Six cords plugged in side by side must be kept from creeping out, by one swinging part worked with a finger. Two per unit, 40,000 a year.

Its pivots are two posts with 2.1 mm cross holes, at x ±77.5 from the middle of the outlets, on a level axis 6 mm in front of the panel and at the outlets' centre height. The posts are 4 mm thick. The outlets stand at x ±12, ±36 and ±60, their faces 3 mm in front of the panel, with a flange reaching x ±74. Plug bodies end 20 mm from those faces; the cord sleeves are up to 13 mm thick.

Swung down, it must free the plugs; at no angle may it come lower than 21.7 mm below the axis, where the next rack unit begins. Nothing may pass x ±84. It should stay where it is put, move with under 10 N, and survive a 30 N tug on a middle cord.

I bend it from one length of 1.8 mm stainless spring steel on a wire former. The ends, at x ±81, turn in the posts. The arms are formed wider than they sit, so the ends press outward and friction holds the part at any angle.

The arms stand at x ±73.8, just inside the posts. A 20 mm reach puts the wire 20.8 mm from the outlets' faces when it stands behind the plugs, and its farthest point sweeps 21.15 mm, or 21.3 mm with the play in the posts, within the height allowed.

Between the arms the wire makes six troughs, 15 mm deep and at least 15 mm clear, which take the sleeves from below. The five humps between them are 6.6 mm wide and stand behind the edges of neighbouring plugs. The humps are half-rounds of 3.3 mm middle radius; all other bends have a 2.7 mm middle radius, one wire thickness inside.

Such a long wire gives: I estimate 0.5 mm per newton in the middle. It stops creep and is no lock.

CAD program (CadQuery, mm):

```python
"""Retainer."""

from math import cos, radians, sin, sqrt
import cadquery as cq

PITCH = 24
WAYS = 6
OUTLETS = [(i - (WAYS - 1) / 2) * PITCH for i in range(WAYS)]
WIRE, WIRE_R, WIRE_END, ARM_X, SHOULDER = 1.8, 2.7, 81, 73.8, 5.5
REACH, RISE, COMB, COMB_LEAN, HUMP = 20, 8, 15, 13, 6.6


def rounded_polyline(points):
    """Edges through the points, with each square corner rounded to WIRE_R."""
    edges, start = [], points[0]
    for before, corner, after in zip(points, points[1:], points[2:]):
        u, v = (corner - before).normalized(), (after - corner).normalized()
        arc_start, arc_end = corner - u * WIRE_R, corner + v * WIRE_R
        arc_mid = corner + (v - u) * (WIRE_R * (1 - 1 / sqrt(2)))
        edges.append(cq.Edge.makeLine(start, arc_start))
        edges.append(cq.Edge.makeThreePointArc(arc_start, arc_mid, arc_end))
        start = arc_end
    return edges + [cq.Edge.makeLine(start, points[-1])]


def retainer_path():
    """Two pivots on x, two arms, and a comb whose six troughs take the cords."""
    down = cq.Vector(0, -cos(radians(COMB_LEAN)), -sin(radians(COMB_LEAN)))
    top = cq.Vector(0, sin(radians(RISE)), cos(radians(RISE))) * REACH
    high, low, half = top + down * (HUMP / 2), top + down * COMB, (PITCH - HUMP) / 2
    troughs = [
        [at + cq.Vector(x + dx, 0, 0) for at, dx in ((high, -half), (low, -half), (low, half), (high, half))]
        for x in OUTLETS
    ]
    shoulder, arm_x = cq.Vector(ARM_X - SHOULDER, 0, 0), cq.Vector(ARM_X, 0, 0)
    arm = [low + shoulder, top + shoulder, top + arm_x, arm_x, cq.Vector(WIRE_END, 0, 0)]
    troughs[0][:2] = [cq.Vector(-p.x, p.y, p.z) for p in reversed(arm)]
    troughs[-1][-2:] = arm

    edges = rounded_polyline(troughs[0])
    for x, left, right in zip(OUTLETS, troughs, troughs[1:]):
        crest = top + cq.Vector(x + PITCH / 2, 0, 0)
        edges.append(cq.Edge.makeThreePointArc(left[-1], crest, right[0]))
        edges += rounded_polyline(right)
    return cq.Wire.assembleEdges(edges)


path = retainer_path()
diameter = WIRE

result = (
    cq.Workplane("YZ", origin=(-WIRE_END, 0, 0))
    .circle(diameter / 2)
    .sweep(path, transition="transformed")
)
```
